In an automaton's chest two gear hubs rock slowly, each on a fixed stud that you are to design. It stands on a 20 mm thick aluminium bar, which has a 10 mm H7 recess, 3.5 mm deep, with an M5 thread through the bar behind it. The hub is 22 mm long and starts 3 mm in front of the bar. At each end it has a plain bush of 10 mm bore, with a flange 18 mm across and 1 mm thick. A flat cap on the stud's free end keeps the hub on. The teeth press with 60 N in use, and with an estimated 1 kN if somebody drags at a hand, 21 mm in front of the bar. Four a year.

One M5 screw can do all the fastening: it passes cap and stud and draws both against the bar. The stud is therefore hollow, with a 5.5 mm hole.

A 3 mm spigot of 9.98 mm centres it in the recess. Next comes a collar, 18 mm across and 2 mm thick, which spreads the clamping force on the aluminium and backs the bush's flange. The journal is 9.96 mm, to run freely in the bushes. It is 24.2 mm long for a hub that measures 24 mm over its flanges, so the cap seats on steel and leaves 0.2 mm of end play.

The dragged hand decides the material. 1 kN at 19 mm from the collar is 19 N m on a hollow section of about 88 mm³, or 216 MPa. Quenched and tempered 42CrMo4 carries that with good reserve, and its hard surface suits the bushes. All diameters are turned from bar in one chucking; the piece is then parted off and faced.

The part in build123d (millimetres):

```python
"""Chest stud."""

from functools import cache
from build123d import *

CLEARANCE = {3: 3.4, 4: 4.5, 5: 5.5, 6: 6.6, 8: 9}
LEAD_IN = 0.5
RUN, SLIP = 0.04, 0.02  # off a running shaft, off a located one
SECTOR_T = 8
CARRIER_T = 14
CHEST_BACK, CHEST_HUB = 3, SECTOR_T + CARRIER_T
JOURNAL = 10
BUSH_FLANGE = 18
BUSH_T = 1
END_PLAY = 0.2
SPIGOT = 3
STAND = (Align.CENTER, Align.CENTER, Align.MIN)


def stepped(z, *steps, mode=Mode.ADD):
    """Cylinders (diameter, length), one on the other from z upward."""
    for d, length in steps:
        with Locations((0, 0, z)):
            Cylinder(d / 2, length, align=STAND, mode=mode)
        z += length


def ends(builder):
    """The edges of the lowest and the highest face."""
    levels = builder.edges().group_by(Axis.Z)
    return levels[0] + levels[-1]


def stud(collar, back, journal):
    """A hollow stud: the cap's screw draws it into its seat."""
    with BuildPart() as post:
        stepped(-SPIGOT, (JOURNAL - SLIP, SPIGOT), (collar, back), (JOURNAL - RUN, journal))
        chamfer(ends(post), LEAD_IN)
        Hole(CLEARANCE[5] / 2)
    return post.part


@cache
def make_chest_stud():
    return stud(BUSH_FLANGE, CHEST_BACK - BUSH_T, CHEST_HUB + 2 * BUSH_T + END_PLAY)


result = make_chest_stud()
```
